Job: keep the blades of one rotor off walls when a toy quadcopter bumps gently in level flight. Datum: rotor axis, x outward from the body, z from the floor, in mm.

- Blades: radius 56.7, tips at z 68, lowest point z 60.5.
- It fits from below on a round drum of radius 11.5, z 31.15 to 40. The drum has two windows at ±130°, 3.4 wide, with lower edges at z 36.4.
- The pod under the drum ends at z 26.3.
- A motor housing 12.8 wide stands on the drum's inboard side.
- Two lugs inboard, at x −12.6 to −9.7, limit its height there to z 41.1.
- A leg, up to 9.4 wide, goes down from the pod between x 5.7 and 11.1.
- It must come off by hand for packing.
- Nothing may reach beyond 74 from the axis.
- As light as possible; 400,000 a year.

It must spring on and off by hand and survive bumps, which suits PP. The spokes, rim and collar are one injection moulding.

The collar is open on the inboard side, so it passes the motor housing and its ends can spread. Two beads snap into the drum's windows and stop the guard dropping. Two hooks under the pod stop it rising. The beads have a long ramp for fitting and a steeper one against removal.

The rim is a 142° arc, 1.7 mm thick and 4.2 mm high, on three spokes. It lies below the blades, from z 45.6 to 49.8, so a flexing blade has more than 10 mm above it. Its centre is set 6.5 mm inboard. That brings its outer face to 58.3 mm straight outward, and about 63 mm at the ends.

The margin past the blade tips is thus only 1.6 mm at the closest point. A hard push, or a tilt of more than about 5° toward the wall, will let it reach the blades, which is the price of a small, light rim.

The part in CadQuery (millimetres):

```python
"""Guard."""

import math
import cadquery as cq

PP_WALL = 0.7  # the pod's floor, under which the hooks reach
FINE_DRAFT = 0.6  # ribs and long bores
SHUT_OFF = 3.5  # lean of the edges along which cavity and core shut on each other
POD_Z = 27
DRUM_R = 11.5
LEDGE_Z = 36.4
SLEEVE_R = 6.4
COLLAR_Z, COLLAR_R, COLLAR_BORE_R = (POD_Z - PP_WALL, 41), 12.65, 11.72
GUARD_R, GUARD_ARC, GUARD_Z, GUARD_T = 64.8, 71, (45.6, 49.8), 1.7
GUARD_CENTRE = -6.5  # of the rim and the spokes
SPOKE_ANGLES = (0, 53, -53)
SPOKE_LINE = [(12, 35.8, 1.6, 3.7), (18, 35.8, 0.85, 3.7), (55, 40.8, 0.75, 2.8), (61.2, 45, 0.75, 2.8), (63.3, 45.7, 2, 2.8), (64.3, 45.7, 2, 2.8)]  # radius, underside, half width, height
SPOKE_BLEND = 0.9
HOOK_ANGLES, HOOK_D, HOOK_Z = (31, -31), 2.4, (25.1, 33.5)
BEAD_R, BEAD_ANGLES, BEAD_HALF, BEAD_RAMP = 10.55, (130, -130), 1.5, 28  # the ramp is measured from square


def slope(angle):
    return math.tan(math.radians(angle))


def polar(radius, angle):
    return radius * math.cos(math.radians(angle)), radius * math.sin(math.radians(angle))


def block(x0, x1, y0, y1, z0, z1, draft=0.0):
    """A drafted block that is widest at z0."""
    lean = abs(z1 - z0) * slope(draft)
    return (
        cq.Workplane("XY", origin=((x0 + x1) / 2, (y0 + y1) / 2, z0))
        .rect(x1 - x0, y1 - y0)
        .workplane(offset=z1 - z0)
        .rect(x1 - x0 - 2 * lean, y1 - y0 - 2 * lean)
        .loft(ruled=True)
    )


def turned(profile, arc=360):
    """A profile (radius, z) revolved about z."""
    return cq.Workplane("XZ").polyline(profile).close().revolve(arc, (0, 0, 0), (0, 1, 0))


def strip(profile, half, z0, z1, draft=FINE_DRAFT):
    """The part of a turned ring (radius, z) that lies about +x, widest at z0."""
    return turned(profile).intersect(block(5, 20, -half, half, z0, z1, draft))


def turn(part, angle, x=0.0):
    return part.rotate((0, 0, 0), (0, 0, 1), angle).translate((x, 0, 0))


BEAD_Z = LEDGE_Z + 0.03 + (DRUM_R - 0.06 - BEAD_R) * slope(BEAD_RAMP)


def hook_slot():
    """The groove that frees each hook's top in the mould; it widens upward."""
    foot, top = COLLAR_Z[0], COLLAR_Z[1] + 1
    inner, lean = DRUM_R - 1.4, (top - foot) * slope(SHUT_OFF)
    return strip(
        [(inner, foot), (COLLAR_BORE_R + 0.08, foot), (COLLAR_BORE_R + 0.25, top), (inner - lean, top)],
        HOOK_D / 2 + lean, top, foot, SHUT_OFF,
    )


def spoke_section(r, z, half, height):
    return cq.Wire.makePolygon(
        [cq.Vector(r, -half, z), cq.Vector(r, half, z), cq.Vector(r, half - 0.1, z + height), cq.Vector(r, 0.1 - half, z + height)],
        close=True,
    )


def spoke_loft(rows):
    """A straight-sided loft through spoke sections."""
    return cq.Workplane(obj=cq.Solid.makeLoft([spoke_section(*row) for row in rows], True))


foot, top = COLLAR_Z
root, inner, (low, high) = SPOKE_LINE[0][1], GUARD_R - GUARD_T, GUARD_Z
waist = COLLAR_BORE_R - (BEAD_Z - foot) * slope(FINE_DRAFT)
bead = strip(
    [(BEAD_R, BEAD_Z), (COLLAR_R - 0.5, BEAD_Z - (COLLAR_R - 0.5 - BEAD_R) * slope(BEAD_RAMP)), (COLLAR_R - 0.5, BEAD_Z + 3.2), (BEAD_R, BEAD_Z + 0.4)],
    BEAD_HALF, BEAD_Z - 1, top,
)

guard = turned([(0, foot), (COLLAR_R - 0.14, foot), (COLLAR_R, root), (COLLAR_R - 0.06, top - 0.2), (COLLAR_R - 0.2, top), (0, top)])

spoke = spoke_loft(SPOKE_LINE)
for angle in SPOKE_ANGLES:
    guard = guard.union(turn(spoke, angle, GUARD_CENTRE))

for angle in SPOKE_ANGLES:  # each spoke blends into the collar
    lengthwise, sideways = polar(-GUARD_CENTRE, angle)
    meets, (_, _, half, height) = lengthwise + math.sqrt(COLLAR_R ** 2 - sideways ** 2), SPOKE_LINE[1]
    blend = spoke_loft([
        (meets - SPOKE_BLEND, root, half + 2 * SPOKE_BLEND, height + 1.4 * SPOKE_BLEND),
        (meets + 1.5 * SPOKE_BLEND, root + 0.3, half - 0.1, height - 0.4),
    ])
    guard = guard.union(turn(blend, angle, GUARD_CENTRE))

rim = turned(
    [(inner, low), (GUARD_R, low), (GUARD_R - 0.08, high - 0.4), (GUARD_R - 0.4, high), (inner + 0.65, high), (inner + 0.35, high - 0.4)],
    arc=2 * GUARD_ARC,
)
guard = guard.union(turn(rim, -GUARD_ARC, GUARD_CENTRE))

gusset = (
    cq.Workplane("XY", origin=(0, 0, root + 1))
    .moveTo(COLLAR_R + 1, 0)
    .rect(3, 1.4)
    .workplane(offset=foot + 3 - (root + 1))
    .moveTo(COLLAR_R - 0.15, 0)
    .rect(0.7, 1.1)
    .loft(ruled=True)
)
guard = guard.union(gusset)

bore = turned([(0, foot), (COLLAR_BORE_R, foot), (waist, BEAD_Z), (waist + 0.04, top - 0.8), (waist + 0.45, top), (0, top)])  # its mouth is flared to find the pod
guard = guard.cut(bore)
guard = guard.cut(block(-20, 0, -SLEEVE_R - 0.25, SLEEVE_R + 0.25, foot - 1, top + 1, FINE_DRAFT))

for angle in BEAD_ANGLES:  # beads that snap into the drum's windows: a long ramp on, a steep one off
    guard = guard.union(turn(bead, angle))

# ribs whose feet hook under the pod's base
rib_d = HOOK_D - 2 * (HOOK_Z[1] - foot) * slope(FINE_DRAFT)
rib = (
    cq.Workplane("XY", origin=(COLLAR_R + 0.35, 0, HOOK_Z[1]))
    .slot2D(0.3 + HOOK_D, HOOK_D)
    .workplane(offset=foot - HOOK_Z[1])
    .slot2D(0.3 + rib_d, rib_d)
    .loft(ruled=True)
)
hook_x0, hook_x1 = DRUM_R - 1.1, COLLAR_R + 1.4
hook = (
    cq.Workplane("XY", origin=((hook_x0 + hook_x1) / 2, 0, HOOK_Z[0]))
    .rect(hook_x1 - hook_x0, 2.2)
    .extrude(foot - HOOK_Z[0])
    .edges("|Z")
    .fillet(0.7)
)
for angle in HOOK_ANGLES:
    guard = guard.union(turn(rib, angle)).union(turn(hook, angle))

groove = hook_slot()
for angle in HOOK_ANGLES:
    guard = guard.cut(turn(groove, angle))

result = guard
```
